- Rear shell of an oil-filled thruster pod for 300 m of sea water, 1,000 a year. It carries the shaft's thrust bearings and seal.
- Datum: front face, z aft along the shaft.
- Motor housing enters from the front: 47 mm pilot with two O-rings to z 6.5, M46 × 1 to z 13, 44.4 mm skirt to z 18.5. The pod is 51 mm across here.
- Wave spring, 38.4 to 41.6 mm, pushes aft with 70 N on a face at z 19.
- Two 19 × 6 mm bearings, z 25.5 to 37.5: 69 N of thrust, 200 N in a knock. A 37 mm plate holds them from the front, with three M2.5 × 6 screws at radius 14.5 and, opposite each, a 2.9 mm oil hole at radius 12; it must clamp the outer rings even if they are narrow.
- Lip seal, 15 × 5 mm, z 44 to 49, fitted from behind.
- Collar behind: seats at z 38, 33 mm across; 21 mm pilot bore 4 mm long, then M20 × 1.
- The pod is filled with oil here, through a port closed by an M2.5 × 4 screw on a 4.8 mm washer.

Everything here lies on one axis, from the big thread to the seal, so this is a turned part: 6061-T6 bar, hollowed while held on a solid stub, from which the rear spigot and seal seat are cut last. Then it is anodised.

The bearing seat is 11.75 mm deep for a 12 mm pair. The outer rings stand 0.25 mm proud, so the plate always lands on them and never on the housing first. A shoulder bored to 13 mm takes thrust the other way.

A 38.4 mm room ahead of the bearings lets the plate in, and its step at z 19 is the wave spring's seat. The outside curves from 51 to 34 mm to lead water to the propeller.

The rear spigot ends at z 49, flush with the seal. The oil port is sunk into the side at z 30, so its screw head stays out of the flow. A 2 mm drilling at radius 12 links it to the motor's room.

The part in build123d (millimetres):

```python
"""Tail housing."""

from build123d import *

tail_at = 62.5
collar_at = 100.5
pod_d = 51
edge, lead = 0.2, 0.4  # broken edge, lead-in
pilot_play = 0.04
joint_pilot_d = 47
joint_thread_d = 46
joint_seal_zone, joint_len = 6.5, 13
relief_w, inner_relief_w = 1.5, 2
oil_way_r = 12
cbore_d = 5
stator_at = 45
stator_d = 42
stack_len = 35
skirt_d = 44.4
stator_spring_gap = 1.5
bearing_d = 19
bearing_w = 6
bearing_shoulder_d = 13
rear_bearing_at = 88
seal_at = 106.5
seal_d = 15
seal_w = 5
plate_screw_r = 14.5
plate_screw_angles, plate_tap_depth, plate_drill_depth = (0, 120, 240), 5.5, 7
pair_proud = 0.25  # the rear pair stands proud of its seat, so that the plate's screws, at 0.15 N m, clamp the narrowest rings too
fill_at = 92.5
fill_angle = 180
fill_seat_r = 16.5
fill_tap_depth, fill_drill_depth, fill_way_d, fill_way_len = 4.3, 5.1, 2, 5.5
tail_len, tail_land, tail_arc, tail_end_d = collar_at - tail_at, 3, 76.5, 34
tail_pilot_d, tail_thread_d, tail_pilot_len = 21, 20, 3.5
tail_spigot_len = seal_at + seal_w - collar_at
tail_room_d = 38.4
sleeve_at = rear_bearing_at + 2 * bearing_w
BASE = (Align.CENTER, Align.CENTER, Align.MIN)
TOP = (Align.CENTER, Align.CENTER, Align.MAX)


def section(points):
    """A half section through (radius, z) points; a third number is the radius of the anticlockwise arc that leads to that point."""
    with BuildSketch(Plane.XZ) as sketch:
        with BuildLine():
            for a, b in zip(points, points[1:] + points[:1]):
                if len(b) == 3:
                    RadiusArc(a[:2], b[:2], -b[2])
                else:
                    Line(a[:2], b[:2])
        make_face()
    return sketch.sketch


def band(z, width, d1, d2):
    """The section of a groove or plain ring between two diameters."""
    return section([(d1 / 2, z), (d2 / 2, z), (d2 / 2, z + width), (d1 / 2, z + width)])


def polar(r, angle, z=0):
    return Rot(0, 0, angle) * Pos(r, 0, z)


def radial(r, angle=0, z=0):
    """A place at radius r whose own z points away from the shaft."""
    return polar(r, angle, z) * Rot(0, 90, 0)


def drilled(d, depth):
    """The section of a drilled hole that goes down from z = 0, with its 118 degree point."""
    return section([(0, 0), (0, -depth - 0.3 * d), (d / 2, -depth), (d / 2, 0)])


def tapped_hole(d, pitch, tap_depth, drill_depth):
    with BuildPart() as hole:
        revolve(drilled(d - pitch, drill_depth), Axis.Z)
        Cylinder(d / 2, tap_depth, align=TOP)
    return hole.part


def spigot(z, pilot_d, pilot_len, thread_d, total):
    """The outline of a pilot and fine thread, aft from their shoulder at z."""
    pilot_r = (pilot_d - pilot_play) / 2
    return [(pilot_r, z), (pilot_r, z + pilot_len - edge), (pilot_r - edge, z + pilot_len), (thread_d / 2, z + pilot_len),
            (thread_d / 2, z + total - 0.7), (thread_d / 2 - 0.7, z + total)]


def socket(pilot_d, pilot_len, bore_d, depth):
    """The outline that takes a spigot, aft from its mouth at z = 0; bore_d is the diameter of the threaded length."""
    step = pilot_len + 0.5
    return [(pilot_d / 2 + lead, 0), (pilot_d / 2, 2 * lead), (pilot_d / 2, step), (bore_d / 2, step + (pilot_d - bore_d) / 2), (bore_d / 2, depth)]


joint_relief = (joint_len, inner_relief_w, joint_thread_d + 0.4)
skirt_r = skirt_d / 2 + edge


def joint_socket(thread_bore, depth):
    """Pilot and thread of a housing joint, and room for the skirt beyond them."""
    thread_end = joint_len + inner_relief_w
    return socket(joint_pilot_d, joint_seal_zone, thread_bore, thread_end) + [(skirt_r, thread_end), (skirt_r, depth)]


tail_floor, tail_end, seal_z = rear_bearing_at + pair_proud - tail_at, tail_len + tail_spigot_len, seal_at - tail_at
tail_outside = [(pod_d / 2 - edge, 0), (pod_d / 2, edge), (pod_d / 2, tail_land), (tail_end_d / 2, tail_len, tail_arc),
                *spigot(tail_len, tail_pilot_d, tail_pilot_len, tail_thread_d, tail_spigot_len)]
tail_rear_bore = [(bearing_shoulder_d / 2, seal_z), (seal_d / 2, seal_z), (seal_d / 2, tail_end - 2 * lead), (seal_d / 2 + lead, tail_end)]
tail_grooves = [(tail_len + tail_pilot_len, relief_w, tail_thread_d - 1.4)]


def tail_front_bore(thread_bore=joint_thread_d):
    spring_seat = stator_at + stack_len + stator_spring_gap - tail_at
    return joint_socket(thread_bore, spring_seat) + [
        (tail_room_d / 2, spring_seat), (tail_room_d / 2, tail_floor), (bearing_d / 2 + lead, tail_floor),
        (bearing_d / 2, tail_floor + lead), (bearing_d / 2, sleeve_at - tail_at), (bearing_shoulder_d / 2, sleeve_at - tail_at)]


with BuildPart() as tail:
    revolve(section(tail_outside + (tail_front_bore() + tail_rear_bore)[::-1]), Axis.Z)
    for z, width, d in tail_grooves:
        revolve(band(z, width, d, pod_d), Axis.Z, mode=Mode.SUBTRACT)
    revolve(band(*joint_relief, stator_d), Axis.Z, mode=Mode.SUBTRACT)
    with Locations([polar(plate_screw_r, a, tail_floor) * Rot(180, 0, 0) for a in plate_screw_angles]):
        add(tapped_hole(2.5, 0.45, plate_tap_depth, plate_drill_depth), mode=Mode.SUBTRACT)
    with Locations(radial(fill_seat_r, fill_angle, fill_at - tail_at)):  # oil port
        Cylinder(cbore_d / 2, pod_d / 2, align=BASE, mode=Mode.SUBTRACT)
        add(tapped_hole(2.5, 0.45, fill_tap_depth, fill_drill_depth), mode=Mode.SUBTRACT)
    with Locations(polar(oil_way_r, fill_angle, tail_floor) * Rot(180, 0, 0)):  # and its way into the motor's room
        add(revolve(drilled(fill_way_d, fill_way_len), Axis.Z, mode=Mode.PRIVATE), mode=Mode.SUBTRACT)

result = tail.part
```
